The welding wire comes from a drum that turns with the robot's column. This part is the floor that the drum stands on: 520 mm across and 250 kg when full, set down by crane.

Take the column's left wall as datum, with distances outward from it and sideways from its middle. Two upright ribs, 10 mm thick, carry your part from below. They stand 212 mm either side of the middle and reach from 12 to 612 mm out. On top, a steel hoop keeps the drum in place. It measures 558 mm over its outside, is centred 337 mm out, and has four posts that add 4 mm all round. Hoop and posts are welded to your part.

People walk past the platform's outer end at chest height. The machine sells 60 a year.

A full drum weighs 2.45 kN. If all of it pressed on the line midway between the ribs, the plate would see 2,450 x 424 / 4 = 260 N m. Over its 610 mm depth, 10 mm plate then carries 260,000 x 6 / (610 x 10²) = 26 MPa. Mild steel S235 is enough, with no stiffeners.

The deck is 610 x 640 mm and must carry the whole hoop with its posts, 566 mm across. It starts 52 mm from the column's wall, just inside the nearest post, and leaves about 40 mm free on the other three sides for the welds. Its outer end runs 50 mm past the ribs, so nobody walks into their ends. The corners are rounded to 60 mm for the same reason.

It is laser-cut, with four 14 mm holes inside the hoop. The laser leaves its upper and lower edges sharp, at the chest height of people who walk past, so both are ground to a 2 mm radius along the outer end, the two sides and the four corners. Then the plate is welded to the ribs and painted with them. The straight edge toward the wall, which nobody walks into, is only deburred over its middle 500 mm: the nearest post stands 2 mm from it, and its weld needs that strip.

The model, in build123d:

```python
"""Drum deck.

The origin is the middle of its underside, 357 mm out from the column's left wall; +x points toward the wall, +z up.
DRUM_DECK_X and HOOP_X are measured from the column's axis, which lies 295 mm behind the wall's outer face.
"""

import math
from build123d import *

CUT = Mode.SUBTRACT


def polar(r, angle, x=0, y=0):
    return x + r * math.cos(math.radians(angle)), y + r * math.sin(math.radians(angle))


def circle(d, count, start=0, x=0, y=0):
    return [polar(d / 2, start + 360 * k / count, x, y) for k in range(count)]


PLATFORM_T = 10
DRUM_DECK = (610, 640)
DRUM_DECK_X = -652
HOOP_X = -632
EDGE_R, WALL_EDGE = 2, 500  # ground on the upper and lower edges; the length toward the wall that is only deburred

with BuildPart() as deck:
    with BuildSketch():
        RectangleRounded(*DRUM_DECK, 60)
        with Locations(*circle(300, 4, 45, HOOP_X - DRUM_DECK_X)):
            Circle(7, mode=CUT)
    extrude(amount=PLATFORM_T)
    fillet([edge for face in deck.faces().filter_by(Axis.Z) for edge in face.outer_wire().edges()], EDGE_R)
    with Locations((DRUM_DECK[0] / 2 - EDGE_R, 0, PLATFORM_T / 2)):
        Box(2 * EDGE_R, WALL_EDGE, PLATFORM_T)  # stays square, for the weld of the nearest post

result = deck.part
```
